A magnetic tape sensor rides at each end of a cart's drive unit, and this bracket holds and shields it. From the swivel axis (x outward) and the floor, a post with its top at 88 mm fills x 124 to 147 and y ±31, with M5 threads at (132, ±23) and (141, 0). The sensor is 180 mm long, 17 mm thick and 43 mm high over its ears. Its body is only 22 mm high; the ears belong to a plate 4 mm thick at its outer face, which is cut away within y ±36 from 58 mm above the floor upward. It hangs with its underside 25 mm above the floor, in front of the post, on two M4 screws at y ±77, height 61. Knocks from stray objects should go into the post, not the sensor's screws. The bracket must not disturb the magnetic reading, and all must stay within 210 mm of the axis. Two per unit, 600 a year.

Ordinary steel would disturb the reading, so the bracket is stainless 304, 2 mm thick, cut by laser and bent. Two cheeks go down first, then the front guard; relief gaps of 2 mm keep the bends from tearing each other.

The top lies on the post. The cheeks pass down both sides of it with 1 mm to spare, to a height of 60 mm, and stiffen the top against a blow from the front.

The guard is as long as the sensor, 180 mm, and covers it from 25 to 70 mm above the floor. It hangs on a neck 56 mm wide. The sensor is bolted behind it, between guard and post.

The three screw holes in the top are slots, 7 x 5.5 mm. The fitter pushes the bracket back until the sensor bears on the post and then tightens, so a knock on the middle of the guard, up to 47 mm above the floor, passes through the sensor's body straight into the post. Higher up the body no longer backs the guard, and a knock also bends the neck. The guard's ends reach 59 mm past the post, and a knock there also twists the neck; after a hard one at either place, check that the neck is straight and that the sensor still bears on the post. The guard's corners are 189 mm from the axis. Powder coating finishes it.

CAD program (OpenSCAD, mm):

```openscad
// Sensor bracket. A top with two cheeks, and the guard that carries the tape sensor.

$fn = 96;
eps = 0.01;

CLEAR_4 = 4.5;
CLEAR_5 = 5.5;
BOTTOM_Z = 25;
POST_X = 124;
POST_TOP = 88;
POST_TOP_SCREWS = [[132, -23], [141, 0], [132, 23]];
THIN_T = 2;
THIN_R = 2;
BEND_RELIEF = 2;
BRACKET_X = 166;
BRACKET_Y = 34;
CHEEK_Z = 60;
BRACKET_SLOT = 7;  // the bracket is pushed back until the sensor bears on the post
GUARD_Y = 90;
GUARD_TOP = 70;
SENSOR_SCREW_Y = 77;
SENSOR_SCREW_Z = 61;

BRACKET_BEND = THIN_R + THIN_T;
CHEEK_END = BRACKET_X - BRACKET_BEND - BEND_RELIEF;
NECK_Y = BRACKET_Y - BRACKET_BEND - BEND_RELIEF;
back = BRACKET_X - THIN_T;
bend_z = POST_TOP - THIN_R;  // centre of the bends

function arc(r, from, to, steps = 24) =
    [for (i = [0 : steps]) let (a = from + (to - from) * i / steps) r * [cos(a), sin(a)]];

// Sheet bent down around the origin, with a flat towards -x and a leg towards -y.
module bend(flat, leg) {
    polygon(concat(
        [[-flat, THIN_R], [-flat, BRACKET_BEND]],
        arc(BRACKET_BEND, 90, 0),
        [[BRACKET_BEND, -leg], [THIN_R, -leg]],
        arc(THIN_R, 0, 90)
    ));
}

module top_and_cheeks() {
    flat = BRACKET_Y - BRACKET_BEND;
    translate([POST_X, 0, bend_z])
        rotate([90, 0, 90])
            linear_extrude(CHEEK_END - POST_X)
                for (side = [0, 1])
                    mirror([side, 0])
                        translate([flat, 0])
                            bend(flat + eps, bend_z - CHEEK_Z);
}

module neck() {
    translate([BRACKET_X - BRACKET_BEND, 0, bend_z])
        rotate([90, 0, 0])
            linear_extrude(2 * NECK_Y, center = true)
                bend(BEND_RELIEF + eps, eps);
}

module guard_profile() {
    relief_z = bend_z - BEND_RELIEF;

    // round the inner corners between the guard and its stem
    offset(r = -THIN_R) offset(delta = THIN_R) {
        offset(r = THIN_R) offset(delta = -THIN_R)
            translate([-GUARD_Y, BOTTOM_Z])
                square([2 * GUARD_Y, GUARD_TOP - BOTTOM_Z]);
        translate([-BRACKET_Y, GUARD_TOP - THIN_R])
            square([2 * BRACKET_Y, relief_z - GUARD_TOP + THIN_R]);
    }
    translate([-NECK_Y, relief_z - eps])
        square([2 * NECK_Y, BEND_RELIEF + eps]);
}

module guard() {
    translate([back, 0, 0])
        rotate([90, 0, 90])
            linear_extrude(THIN_T)
                guard_profile();
}

// A round-ended slot along x, as deep along z.
module slot(length, width, deep) {
    linear_extrude(deep)
        hull()
            for (s = [-1, 1])
                translate([s * (length - width) / 2, 0])
                    circle(d = width);
}

difference() {
    union() {
        top_and_cheeks();
        neck();
        guard();
    }
    for (p = POST_TOP_SCREWS)
        translate([p[0], p[1], POST_TOP - eps])
            slot(BRACKET_SLOT, CLEAR_5, THIN_T + 2 * eps);
    for (s = [-1, 1])
        translate([BRACKET_X, s * SENSOR_SCREW_Y, SENSOR_SCREW_Z])
            rotate([0, 90, 0])
                cylinder(d = CLEAR_4, h = 4 * THIN_T, center = true);
}
```
